Two snap drives in a switch mechanism each have a compression spring that pushes against a round pin. I want one pin for both. It stands square on a steel plate, 6 mm thick in one drive and 8 mm in the other, and each plate is drilled to suit.

A flat link, 4 mm thick, runs through the spring. Its forked end, with a slot 8.3 mm wide, slides and swivels on the pin. The link's middle plane is 25.5 mm above the plate, and it must not wander along the pin.

In one drive the spring, 30 mm across, bears directly on the pin. In the other it bears through a swivelling sleeve 40 mm across, bored to suit. Both are centred on the link.

The stronger spring is pressed together by 152 mm at 4.03 N/mm, so it pushes with 613 N square to the pin. That makes 300 pins a year, for a dry enclosure.

A plain post with a groove is enough, turned and parted off S355 bar, and zinc plated after welding.

The body is 16 mm in diameter and 46 mm high. The sleeve reaches 25.5 + 20 = 45.5 mm above the plate, so it bears over its full width, and the smaller spring does too.

The groove is 8 mm in diameter and 5 mm wide, from 23 to 28 mm. The fork's 8.3 mm slot slides in it freely, and the groove's walls hold the 4 mm link at its height.

At the foot a 10 mm spigot, 6 mm long, fits either plate and is welded in. The 16 mm shoulder sits on the plate and sets the height. The spigot is the weakest section: 613 × 25.5 = 15.6 N m on 98 mm³ gives 159 MPa with no help counted from the weld, under half the steel's yield.

The model, in CadQuery:

```python
"""Toggle anchor."""

import cadquery as cq

SHOULDER_D = 8
SHOULDER_L = 5
MECH_T = 6
DISC_Z = 15
DISC_T = 8
PILLAR_D = 16
PILLAR_PIN = 10
ANCHOR_HEAD = 23


def anchor_head(neck):
    """Profile from the groove for a link's fork to the axis."""
    r = PILLAR_D / 2
    return [(r, neck), (SHOULDER_D / 2, neck), (SHOULDER_D / 2, neck + SHOULDER_L), (r, neck + SHOULDER_L), (r, neck + ANCHOR_HEAD), (0, neck + ANCHOR_HEAD)]


def make_toggle_anchor():
    return (
        cq.Workplane("XZ")
        .polyline([(0, -MECH_T), (PILLAR_PIN / 2, -MECH_T), (PILLAR_PIN / 2, 0), (PILLAR_D / 2, 0), *anchor_head(DISC_Z + DISC_T)])
        .close()
        .revolve(360, (0, 0), (0, 1))
    )


result = make_toggle_anchor()
```
